This part carries one gripper finger and takes its drive. Datum: x outward from the gripping face, y from the body's mid-plane, z from the guide blocks' tops.

- Blocks: 20 wide, centred on y = -11.4. M3 threads 16 x 15 apart around x = 4.55, and 10 x 15 around x = -30.05.
- Finger seat: z = 11.3, y = ±12.5, M3 at x = 11, 3 mm pins at x = 18.
- Roof: underside z = 6.3. Its slots, 6.8 wide at y = ±13, leave x = 2.5 to 25.5 free.
- Nut carrier: bolts to plane y = -1.4 at z = -18.7; M3 at x = 7, 2.5 mm pins 3.8 either side.
- Between the block rows: only y = ±1.4 is open.
- Guide base: lies between slide and nut, z = -10 to -15.5. Its slot, 4 wide at y = 0, leaves x = -33.4 to 13.4 free.
- Side walls: y = ±21.8. End stop: meets x = 25.

The same part, turned half round, serves the other finger; they must pass. Tip loads at z = 50.3: 285 N along y, 173 N along x. Nut: 290 N at z = -28.5. 1,000 a year.

Two of these must overlap under a low roof, so the part is an L. An arm 2.8 mm thick lies on its own blocks, and a wing passes 0.4 mm above the other slide's arm. The wing ends at y = 16, and the arm's stiffening web starts at 17, so they miss each other. Everything but the ribs stays 0.5 mm under the roof.

That leaves the wing 2.6 mm thick. The sideways load puts 285 x 39 / 26 = 428 N on the far rib, 12 mm out, and 142 N across it, 6.8 mm up: 226 MPa at the root. Tempered stainless 420 takes it. Solid stock would be nine tenths chips, so I have it investment-cast, then mill block seat, shoulder and fin in one set-up.

The fin is 2.4 mm thick to pass between the blocks, and 12 long in the direction of drive: 290 N at 23.5 mm gives 118 MPa. Its face is also the shoulder for the slide's own long block. Low screw heads are sunk flush with the arm, so the other wing clears them.

The part in CadQuery (millimetres):

```python
"""Jaw slide. An arm on two ball blocks, a cross-head whose wing passes over the other slide's arm, and a fin down to the nut."""

import math
import cadquery as cq

PITCH = {2.5: 0.45, 3: 0.5, 4: 0.7, 5: 0.8, 12: 1.5}
CLEARANCE = {2.5: 2.9, 3: 3.4}
LOW_HEAD = (4.5, 1.5, 1.5)  # M3 with a small, low head
DOWEL_L = 8
DOWEL_SLIP = 3.02
DOWEL_SHORT = 3.5  # a dowel's shorter end
DOWEL_LONG = DOWEL_L - DOWEL_SHORT
DOWEL_ROOM = DOWEL_LONG + 0.5  # a blind hole that takes the longer end
PIN_SLIP = 2.52
LEAD_IN = 0.3
STROKE = 40
OVERTRAVEL = 0.5  # from each end of the stroke to the stop
HOUSING_H = 73.5
BASE_T, HEAD_TOP_Z = 3.5, 92.3
ROOF_T = 1.5
PILOT_H = 1
DECK_T = BASE_T - PILOT_H
DECK_Z = HOUSING_H + DECK_T
SEAT_DEPTH = 1.5
RAIL_Y = 11.4
RAIL_L = 90
BLOCK_W = 20
BLOCK_H = 10
BLOCK_PITCH_Y = 15
FRONT_BLOCK, REAR_BLOCK = (39.9, 29.9, 16), (28.9, 18.9, 10)  # length, length of the steel body, pitch of the threads
FRONT_BLOCK_X = (RAIL_L - STROKE - FRONT_BLOCK[0]) / 2 - OVERTRAVEL  # at the stops, the blocks end with the rail
REAR_BLOCK_X = (REAR_BLOCK[0] - RAIL_L) / 2 + OVERTRAVEL
RAIL_Z = DECK_Z - SEAT_DEPTH
SLIDE_Z = RAIL_Z + BLOCK_H
RIB_FROM, RIB_L, RIB_W, RIB_Y, RIB_R, RIB_PROUD = 5, 20, 6, 13, 1, 3.5
RIB_TO = RIB_FROM + RIB_L
FINGER_Z = HEAD_TOP_Z + RIB_PROUD
RUN_GAP, ROOF_GAP = 0.4, 0.5  # to the other jaw, and to the head's roof
ARM_FROM, ARM_T, ARM_OUT_Y, ARM_IN_Y, ARM_R = -39, 2.8, 21.3, 1.5, 1.6
WEB_Y, WEB_R = 17, 2.5  # a web along the arm's outer edge stiffens it
CROSS_FROM = 1
CROSS_TOP = HEAD_TOP_Z - ROOF_T - ROOF_GAP - SLIDE_Z
BLOCK_HOLE_D = 3.2
BLOCK_BORE_D = 4.8
BLOCK_BORE_Z = ARM_T - LOW_HEAD[1]
JAW_SCREW_X, JAW_PIN_X, JAW_HOLE_Y, JAW_THREAD = 11, 18, 12.5, 6  # finger seat: M3 and 3 H7 (drawn 3.02), 7 apart
FIN_L, FIN_DROP, FIN_ROOT_DROP, FIN_R = 12, 21.4, 5, 2.5
FIN_FACE_Y = BLOCK_W / 2 - RAIL_Y
FIN_BACK_Y = -FIN_FACE_Y - RUN_GAP
FIN_TO = CROSS_FROM + FIN_L
FIN_SCREW_X, FIN_PIN_PITCH, FIN_HOLES_Z = CROSS_FROM + FIN_L / 2, 7.6, 65.8  # two dowels take the drive force in shear, either way


def drilled_depth(size, thread_depth):
    """The tap drill goes one and a half pitches past the thread."""
    return thread_depth + 1.5 * PITCH[size]


def block_holes(kind, x=0, y=0):
    return [(x + i * kind[2] / 2, y + j * BLOCK_PITCH_Y / 2) for j in (-1, 1) for i in (-1, 1)]


CROSS_Y = RIB_Y + RIB_W / 2
RIB_TOP = FINGER_Z - SLIDE_Z
WING_Z = ARM_T + RUN_GAP
ARM_OUTLINE = [(ARM_FROM, -ARM_OUT_Y), (RIB_TO, -ARM_OUT_Y), (RIB_TO, FIN_BACK_Y), (CROSS_FROM, FIN_BACK_Y),
               (CROSS_FROM, -ARM_IN_Y), (ARM_FROM, -ARM_IN_Y)]
CROSS_OUTLINE = [(ARM_FROM, -ARM_OUT_Y), (RIB_TO, -ARM_OUT_Y), (RIB_TO, CROSS_Y), (CROSS_FROM, CROSS_Y),
                 (CROSS_FROM, -WEB_Y), (ARM_FROM, -WEB_Y)]
FIN_OUTLINE = [(CROSS_FROM, -FIN_DROP), (FIN_TO, -FIN_DROP), (FIN_TO, -FIN_ROOT_DROP), (RIB_TO, -FIN_ROOT_DROP),
               (RIB_TO, 0), (CROSS_FROM, 0)]
BLOCK_SCREWS = block_holes(FRONT_BLOCK, FRONT_BLOCK_X, -RAIL_Y) + block_holes(REAR_BLOCK, REAR_BLOCK_X, -RAIL_Y)
NOTCH_RUN = 3
CLOSED_SEATS = [(x, y) for x, y in BLOCK_SCREWS if x > CROSS_FROM and y > -RAIL_Y]
NOTCHES = [(x, y + math.copysign(NOTCH_RUN / 2, y + RAIL_Y)) for x, y in BLOCK_SCREWS if (x, y) not in CLOSED_SEATS]

arm = (
    cq.Workplane("XY")
    .polyline(ARM_OUTLINE).close()
    .extrude(ARM_T)
    .edges(cq.selectors.NearestToPointSelector((CROSS_FROM, -ARM_IN_Y, ARM_T / 2)))
    .fillet(ARM_R)
)
cross = (
    cq.Workplane("XY", origin=(0, 0, ARM_T))
    .polyline(CROSS_OUTLINE).close()
    .extrude(CROSS_TOP - ARM_T)
    .edges(cq.selectors.NearestToPointSelector((CROSS_FROM, -WEB_Y, (ARM_T + CROSS_TOP) / 2)))
    .fillet(WEB_R)
)
wing_gap = (
    cq.Workplane("XY", origin=(CROSS_FROM, FIN_BACK_Y, ARM_T))
    .box(RIB_TO - CROSS_FROM, CROSS_Y - FIN_BACK_Y, WING_Z - ARM_T, centered=False)
)
fin = (
    cq.Workplane("XZ", origin=(0, FIN_BACK_Y, 0))
    .polyline(FIN_OUTLINE).close()
    .extrude(FIN_BACK_Y - FIN_FACE_Y)
    .edges(cq.selectors.NearestToPointSelector((FIN_TO, (FIN_BACK_Y + FIN_FACE_Y) / 2, -FIN_ROOT_DROP)))
    .fillet(FIN_R)
)
ribs = (
    cq.Workplane("XY", origin=(RIB_FROM + RIB_L / 2, 0, CROSS_TOP))
    .rarray(1, 2 * RIB_Y, 1, 2)
    .rect(RIB_L, RIB_W)
    .extrude(RIB_TOP - CROSS_TOP)
    .edges("|Z")
    .fillet(RIB_R)
)
slide = arm.union(cross).cut(wing_gap).union(fin).union(ribs)

# screws into the ball blocks
slide = (
    slide.copyWorkplane(cq.Workplane("XY", origin=(0, 0, CROSS_TOP)))
    .pushPoints(NOTCHES)
    .slot2D(NOTCH_RUN + BLOCK_BORE_D, BLOCK_BORE_D, 90)
    .pushPoints(CLOSED_SEATS)
    .circle(BLOCK_BORE_D / 2)
    .cutBlind(BLOCK_BORE_Z - CROSS_TOP)
    .copyWorkplane(cq.Workplane("XY", origin=(0, 0, BLOCK_BORE_Z)))
    .pushPoints(BLOCK_SCREWS)
    .hole(BLOCK_HOLE_D, BLOCK_BORE_Z)
)

# screw and dowels through the fin
fin_back = cq.Plane((FIN_SCREW_X, FIN_BACK_Y, FIN_HOLES_Z - SLIDE_Z), (1, 0, 0), (0, 1, 0))
slide = (
    slide.copyWorkplane(cq.Workplane(fin_back))
    .pushPoints([(0, 0)])
    .hole(CLEARANCE[3])
    .rarray(FIN_PIN_PITCH, 1, 2, 1)
    .cskHole(PIN_SLIP, PIN_SLIP + 2 * LEAD_IN, 90)
)

# finger seats: a blind thread and a dowel hole in each rib
JAW_SCREWS = [(JAW_SCREW_X, -JAW_HOLE_Y), (JAW_SCREW_X, JAW_HOLE_Y)]
JAW_PINS = [(JAW_PIN_X, -JAW_HOLE_Y), (JAW_PIN_X, JAW_HOLE_Y)]
slide = (
    slide.copyWorkplane(cq.Workplane("XY", origin=(0, 0, RIB_TOP)))
    .pushPoints(JAW_SCREWS)
    .hole(3, JAW_THREAD)
    .pushPoints(JAW_SCREWS)
    .hole(3 - PITCH[3], drilled_depth(3, JAW_THREAD))
    .pushPoints(JAW_PINS)
    .cskHole(DOWEL_SLIP, DOWEL_SLIP + 2 * LEAD_IN, 90, DOWEL_ROOM)
)

result = slide
```
